Design the folding handle for the ends of a 125 kg switchgear unit. It hangs flat against the end plate and is swung out 90 degrees to steer the unit on a hoist.

It turns in two slotted posts, 96 mm apart between centres, on 3 mm pins whose common axis is 11 mm from the plate; this axis is the datum. The slots are 8.2 mm wide. With the handle down, their floor stops it 4 mm behind the axis. With the handle out, a pocket 9 mm deep behind the axis takes whatever reaches back, and supports it 4 mm below the axis.

When down, it must clear two lifting eyes. Their 45 mm rings turn about points 72 mm either side of the handle's middle and 46 mm below the axis.

Somebody will lift by it: allow 620 N upward on the grip. Bare or gloved hands, indoors, 1,000 a year.

The slots suit an 8 mm round rod, and a single rod bent twice gives grip and both legs without a weld. It is S355, chromed for the hand.

As a point load on the middle of the grip, with the legs as simple supports, 620 N gives 620 x 96 / 4 = 14,900 N mm and 296 MPa. S355 bears that; a 7 mm rod would reach 440 MPa and bend.

The grip lies 28 mm from the pins, which leaves 35 mm between it and the plate when out, and 88 mm between the legs. At the pin holes the legs see about 190 MPa.

Each leg runs 8 mm past its pin. This tail bears in the post's pocket and keeps the lifted handle from turning further. Its end has a 0.5 mm chamfer, so that it swings past the pocket's floor with about 0.3 mm to spare. The corners are bent to 10 mm at the rod's centre, which keeps the hanging handle 7.5 mm clear of the lifting eyes.

The part in FreeCAD (millimetres):

```python
"""Handle."""

import FreeCAD as App
import Part
from FreeCAD import Vector

HANDLE_SPAN = 96
HANDLE_D = 8
HANDLE_REACH = 28
HANDLE_TAIL = 8
HANDLE_R = 10
HANDLE_PIN = 3
HANDLE_EDGE = 0.5
RIGHT = Vector(1, 0, 0)
FRONT = Vector(0, -1, 0)


y = HANDLE_SPAN / 2
bend_x = HANDLE_REACH - HANDLE_R
bend_y = y - HANDLE_R

# One leg, chamfered at its free end
leg = Part.makeCylinder(HANDLE_D / 2, HANDLE_TAIL + bend_x, Vector(-HANDLE_TAIL, -y, 0), RIGHT)
end_edges = [e for e in leg.Edges if abs(e.CenterOfMass.x + HANDLE_TAIL) < 0.001]
leg = leg.makeChamfer(HANDLE_EDGE, end_edges)

# The bend from the leg into the grip
disc = Part.Face(Part.Wire(Part.makeCircle(HANDLE_D / 2, Vector(bend_x, -y, 0), RIGHT)))
bend = disc.revolve(Vector(bend_x, -bend_y, 0), Vector(0, 0, 1), 90)

grip = Part.makeCylinder(HANDLE_D / 2, 2 * bend_y, Vector(HANDLE_REACH, bend_y, 0), FRONT)

other_leg = leg.mirror(Vector(0, 0, 0), FRONT)
other_bend = bend.mirror(Vector(0, 0, 0), FRONT)
handle = grip.multiFuse([bend, other_bend, leg, other_leg]).removeSplitter()

# Pin hole through both legs
pin = Part.makeCylinder(HANDLE_PIN / 2, 2 * HANDLE_SPAN, Vector(0, HANDLE_SPAN, 0), FRONT)
handle = handle.cut(pin)

result = handle
Part.show(result)
```
